This is the front shell of a small gimbal camera on a quadcopter. Datum: the camera's centre; the lens looks along −y, z is up, mm.

- It closes a metal cup, 34 in diameter with side flats at x = ±14, whose rim lies at y = −10. The cup's opening is 31.2 in diameter, cut straight at x = −11 and x = 12.2, with 3.2 corners.
- A motor and a bearing drum, both 18 across, stand against those flats, centred on y = 0; the shell must not touch the yoke that carries them, whose arms stand outside x = ±21.5.
- The lens is 12 across and reaches y = −22. A glass window in a ring with a 15.8 bore, 3 deep, slides on in front.
- Inside the cup, a 19 square sensor module stands on the back wall, whose face is at y = 7.5.
- Two 2.2 × 9.5 thread-forming screws come from behind through that wall, at x = 0, z = ±12.3.
- Keep dust out and weight down.
- 200 a year.

A thin dome with long posts inside would need a costly mould, and 200 a year won't repay one. Nylon powder printing builds it without supports, and PA12 holds thread-forming screws well.

The dome is 34 mm across, with a wall of 1.4 mm at the front and the rim that thickens to 2 mm at the shoulder. It starts at the cup's rim, y = −10, so it clears the 9 mm radius of motor and drum by 1 mm. Its own radius of 17 mm leaves 4.5 mm to the yoke's arms. Because the dome is round and the cup has flats, a 1.4 mm back wall closes the segments that overhang. A lip reaches 1.5 mm into the cup with 0.2 mm of play, to centre the shell and hinder dust.

The screws come from behind, so two 4.8 mm posts run back through the cup and end 0.6 mm short of its wall. The rim therefore closes before the posts touch. They pass the sensor module with 0.4 mm to spare. Their pilot holes are 1.7 mm.

In front, a snout 15.4 mm across and 3 mm long carries the window's ring, and a 12.4 mm hole clears the lens.

Two gaps are set by powder printing, which holds about ±0.3 mm. A 15.6 mm snout could come out at 15.9 mm and wouldn't enter the 15.8 mm ring; the 15.4 mm snout comes out at 15.7 mm at most. At 15.1 mm it has 0.7 mm of play, which the ring's glue fills. With a gap of only 0.2 mm, posts 0.3 mm too long would hold the rim 0.1 mm open; the 0.6 mm gap still leaves them 0.3 mm.

The model, in OpenSCAD:

```openscad
// Camera nose. A register sets it in the body, and two screws from behind draw it home.

$fn = 96;

PILOT_D = 1.7;  // for 2.2 thread-forming screws
PAD_FLOOR = 1.8;
CAMERA_D = 34;
CAMERA_FLAT = 14;
SHELL_WALL = 1.4;
SEAM_Y = -10;
SNOUT_Y = -19.5;
SNOUT_D = 15.4;  // the snout enters a 15.8 ring even if it prints 0.3 too big
SNOUT_L = 3;
LENS_D = 12;
BEZEL_D = 18;
SENSOR_Y = 7.5;
SHELL_SCREWS = [for (s = [-1, 1]) [0, s * 12.3]];
POST_GAP = 0.6;  // from the posts to the cup's wall, as they may print 0.3 too long
DRUM_WALL = 3;
ROOM_CORNER = 3.2;
eps = 0.01;

// Centre of the circle through three points.
function arc_centre(a, b, c) =
    let (u = b - a, v = c - a, d = 2 * (u.x * v.y - u.y * v.x))
    a + [v.y * (u * u) - u.y * (v * v), u.x * (v * v) - v.x * (u * u)] / d;

// Points of the arc from a through b to c.
function arc_points(a, b, c, steps = 32) =
    let (
        m = arc_centre(a, b, c),
        r = norm(a - m),
        from = atan2(a.y - m.y, a.x - m.x),
        to = atan2(c.y - m.y, c.x - m.x)
    )
    [for (i = [0:steps]) let (t = from + (to - from) * i / steps) m + r * [cos(t), sin(t)]];

// The room in the camera's body, from the front.
module camera_room(inset = 0) {
    offset(r = ROOM_CORNER - inset)
        intersection() {
            circle(CAMERA_D / 2 - SHELL_WALL - ROOM_CORNER);
            translate([(DRUM_WALL - PAD_FLOOR) / 2, 0])
                square([2 * (CAMERA_FLAT - ROOM_CORNER) - DRUM_WALL - PAD_FLOOR, CAMERA_D], center = true);
        }
}

module camera_dome(wall) {
    r = CAMERA_D / 2 - wall;
    front = SNOUT_Y + wall;
    rotate_extrude()
        polygon(concat(
            arc_points([BEZEL_D / 2 + 0.5, front], [r - 1.8, front + 3.4], [r, SEAM_Y - wall]),
            [[0, SEAM_Y - wall], [0, front]]
        ));
}

module shell() {
    difference() {
        union() {
            camera_dome(0);
            translate([0, 0, SEAM_Y - eps])
                linear_extrude(1.5 + eps) camera_room(0.2);
            translate([0, 0, SNOUT_Y - SNOUT_L])
                cylinder(d = SNOUT_D, h = SNOUT_L + eps);
        }
        camera_dome(SHELL_WALL);
        translate([0, 0, SEAM_Y - 2])
            linear_extrude(4) camera_room(SHELL_WALL);
        translate([0, 0, SNOUT_Y - SNOUT_L - eps])
            cylinder(d = LENS_D + 0.4, h = 6 + eps);
    }
}

// Built with the camera's axis upright, then laid along y.
rotate([-90, 0, 0])
    difference() {
        union() {
            shell();
            for (p = SHELL_SCREWS)
                translate([p.x, p.y, SEAM_Y - 5.7])
                    cylinder(r = 2.4, h = SENSOR_Y - POST_GAP - SEAM_Y + 5.7);
        }
        for (p = SHELL_SCREWS)
            translate([p.x, p.y, SENSOR_Y - 9])
                cylinder(d = PILOT_D, h = 9);
    }
```
